**Job:** carry the digging moment of a root rake from its lower cross tube up to one of the two ears that hang it on an excavator.

**Neighbours**, from the upper tube's axis, rake upright:
- Upper tube 100 mm square, lowered into place from above. Lower tube the same, axis 112 mm forward and 582 mm below, top leaning back 26°. Corners 15 mm.
- A shield in front, its back face in line with the tubes' front faces: straight to 219 mm below the datum, then seven equal bends 40 mm apart, 26° in all.
- A level plate above, its underside flush with the upper tube's top, reaching 300 mm behind the datum. The ear stands on it.

**Loads**, with a stump on the middle tine: 17.5 kN rearward, acting 775 mm below the datum; the coupler answers with 50 kN downward on the ear, 197 mm behind the datum.

**Welds:** 10 mm fillets at the ends. **Surroundings:** wet soil. **Number:** 300 a year.

The coupler pushes down 197 mm behind the tube's axis, so a straight strut between the tubes would leave that force hanging. I let the plate sweep backward and run under the level plate to 284 mm. That puts steel below the push and leaves 16 mm of the level plate for the end weld.

It is one laser-cut profile in 16 mm S355. Bending is worst beside the upper tube's lower corner, where the plate is 130 mm deep: 17.5 kN × 709 mm / (16 × 130² / 6) = 275 MPa, below the 355 MPa yield. A 120 mm radius eases the bend in the back edge there.

The upper seat takes the tube's underside and back and is open above, so the tube drops in. The lower end sits on its tube's top and wraps the back to 20 mm past the middle, which gives weld on two faces. The front edge follows the shield.

The part in CadQuery (millimetres):

```python
"""Backbone. Takes the digging moment from the lower tube straight up to an ear.

x runs toward the back of the rake and y upward. The upper tube's axis, the brief's datum, is at (0, 775).
"""

import math

import cadquery as cq

PLATE_T = 16
TUBE, TUBE_R = 100, 15
TOP_TUBE_Z = 775
LOWER_TILT = 26
SHIELD_HEAD, SHIELD_FACET, SHIELD_FOOT = 189, 40, 91
SHIELD_BENDS = 7
SHIELD_BEND = LOWER_TILT / SHIELD_BENDS
SHIELD_LAP = 20                 # on each tube
COPE_H = 6                      # the plate's ends follow the tubes' corners so far
BACKBONE_KNEE, BACKBONE_KNEE_R = (190, 735), 120        # from here it sweeps out under the ear's tail
BACKBONE_WRAP = 20              # down the lower tube's back, past its middle
BACKBONE_END, BACKBONE_R = 22, 15
BASE_LAP = 25                   # of the level plate on the upper tube
BASE_L = 275
BASE_LAND = 16


def way(angle):
    return cq.Vector(math.cos(math.radians(angle)), math.sin(math.radians(angle)))


def corner_edge(x, y):
    return cq.selectors.NearestToPointSelector((x, y, PLATE_T / 2))


shield_line = [cq.Vector(-TUBE / 2, TOP_TUBE_Z - TUBE / 2 + SHIELD_LAP)]
for i, length in enumerate([SHIELD_HEAD, *[SHIELD_FACET] * (SHIELD_BENDS - 1), SHIELD_FOOT]):
    shield_line.append(shield_line[-1] + way(-90 - i * SHIELD_BEND) * length)
lower_back, lower_up = way(-LOWER_TILT), way(90 - LOWER_TILT)
lower_axis = shield_line[-1] + lower_back * (TUBE / 2) - lower_up * (TUBE / 2 - SHIELD_LAP)
rib_line = [shield_line[0] - cq.Vector(0, SHIELD_LAP - COPE_H), *shield_line[1:-1],
            shield_line[-1] + lower_up * (SHIELD_LAP - COPE_H)]
base_edge = cq.Vector(TUBE / 2 - BASE_LAP, TOP_TUBE_Z + TUBE / 2)

tube = (
    cq.Workplane("XY")
    .box(TUBE, TUBE, PLATE_T, centered=(True, True, False))
    .edges("|Z").fillet(TUBE_R)
)
top_tube = tube.translate((0, TOP_TUBE_Z, 0))
lower_tube = tube.rotate((0, 0, 0), (0, 0, 1), -LOWER_TILT).translate(lower_axis)

arm = base_edge + cq.Vector(BASE_L - BASE_LAND, 0)
elbow = arm - cq.Vector(0, BACKBONE_END)
wrap = lower_axis - lower_up * BACKBONE_WRAP
heel = wrap + lower_back * (TUBE / 2 + BACKBONE_END)
profile = [*rib_line, rib_line[-1] + lower_back * (TUBE / 2), wrap, heel, cq.Vector(*BACKBONE_KNEE), elbow, arm,
           cq.Vector(TUBE / 2, arm.y), cq.Vector(TUBE / 2, TOP_TUBE_Z), cq.Vector(0, rib_line[0].y)]

backbone = (
    cq.Workplane("XY")
    .polyline([(p.x, p.y) for p in profile]).close()
    .extrude(PLATE_T)
    .edges("|Z").edges(corner_edge(*BACKBONE_KNEE)).fillet(BACKBONE_KNEE_R)
    .edges("|Z").edges(corner_edge(heel.x, heel.y) + corner_edge(elbow.x, elbow.y)).fillet(BACKBONE_R)
    .cut(top_tube)
    .cut(lower_tube)
)

result = backbone
```
